The front idler of a rubber track slides in and out on one round bar, so its hub could roll about that bar. This part is fixed to the hub and stops the roll against a post on the hull.

Datum: idler axis; u along the slide, outward; v square to it, in mm.

- Hub: two M6 × 16 screws through an 8 mm ear, at (−38, −29) and (−66, −29).
- Post: 15.7 mm in diameter, at (−137, −55) in mid travel, between two collars 8.4 mm apart.
- Travel of the hub: −38 to +40 along u.
- Load: 400 N sideways at the post.
- The track's tooth tips pass along a line from (−26, −48.5) to (−154, −91).
- Mud, grit and water. 60 a year.

A flat plate between the post's collars does the job: 8 mm thick in a gap of 8.4 mm, so it slides freely but can't roll far. The hub's travel becomes a slot 16 mm wide, with its end centres 78 mm apart.

The lower edge is straight, because the tooth tips run alongside it. It keeps about 3.5 mm from them and leaves only 5 to 6 mm of metal under the slot's front end. The strip above the slot is 16 mm, so 22 mm carries the load there. With the post at the far end, 400 N × 78 mm = 31 N m on 22 × 8 mm gives about 133 MPa. 6061-T6 yields near 240 MPa.

The plate is cut by laser. Its two M6 holes are threaded through the full 8 mm, which the screws just use.

CAD program (build123d, mm):

```python
"""Idler arm."""

import math
from build123d import *

def grid(us, vs):
    return [(u, v) for u in us for v in vs]


def both(half, middle=0):
    return (middle - half, middle + half)


def heading(a, b):
    return math.degrees(math.atan2(b[1] - a[1], b[0] - a[0]))


TENSION = (-38, 40)
IDLER_ARM = [(-26, -20, 3), (-26, -45, 3), (-154, -87, 8), (-186, -74, 10), (-198, -52, 10), (-190, -32, 5), (-92, -31, 20), (-76, -20, 10)]  # its lower edge is straight, to clear the track's teeth
IDLER_ARM_T = 8
GUIDE_AT = (-137, -55)
GUIDE_D = 16
IDLER_ARM_SCREWS = grid((-38, -66), both(29))
CUT = Mode.SUBTRACT
CENTRE = [(0, 0)]
WAYS = {"+X": (1, 0, 0), "-X": (-1, 0, 0), "+Y": (0, 1, 0), "-Y": (0, -1, 0), "+Z": (0, 0, 1), "-Z": (0, 0, -1)}


def plane(axis, level):
    return {"X": Plane.YZ.offset(level), "Y": Plane.XZ.offset(-level), "Z": Plane.XY.offset(level)}[axis]


def outline(corners):
    """A face through corners (u, v) or (u, v, radius)."""
    with BuildSketch(mode=Mode.PRIVATE) as sketch:
        spots = [c[:2] for c in corners]
        clockwise = sum(a[0] * b[1] - a[1] * b[0] for a, b in zip(spots, spots[1:] + spots[:1])) < 0
        Polygon(*(spots[::-1] if clockwise else spots), align=None)
        for u, v, radius in (c for c in corners if len(c) == 3 and c[2]):
            fillet(sketch.vertices().sort_by_distance((u, v, 0))[0], radius)
    return sketch.sketch


def prism(axis, span, shape, mode=Mode.ADD):
    """Extrudes a sketch, or a list of corners, over span."""
    face = outline(shape) if isinstance(shape, list) else shape
    extrude(plane(axis, min(span)) * face, amount=abs(span[1] - span[0]), dir=WAYS["+" + axis], mode=mode)


def rod(axis, span, d, spots=CENTRE, mode=Mode.ADD):
    with BuildSketch(mode=Mode.PRIVATE) as sketch:
        with Locations(*spots):
            Circle(d / 2)
    prism(axis, span, sketch.sketch, mode)


def holes(axis, span, d, spots=CENTRE):
    rod(axis, span, d, spots, CUT)


def slot(axis, span, a, b, width, mode=Mode.ADD):
    with BuildSketch(mode=Mode.PRIVATE) as sketch:
        with Locations(((a[0] + b[0]) / 2, (a[1] + b[1]) / 2)):
            SlotCenterToCenter(math.dist(a, b), width, rotation=heading(a, b))
    prism(axis, span, sketch.sketch, mode)


with BuildPart() as part:
    span = both(IDLER_ARM_T / 2)
    prism("Y", span, IDLER_ARM)
    holes("Y", span, 6, IDLER_ARM_SCREWS[::2])
    slot("Y", span, *((GUIDE_AT[0] - travel, GUIDE_AT[1]) for travel in TENSION), GUIDE_D, CUT)

result = part.part
```
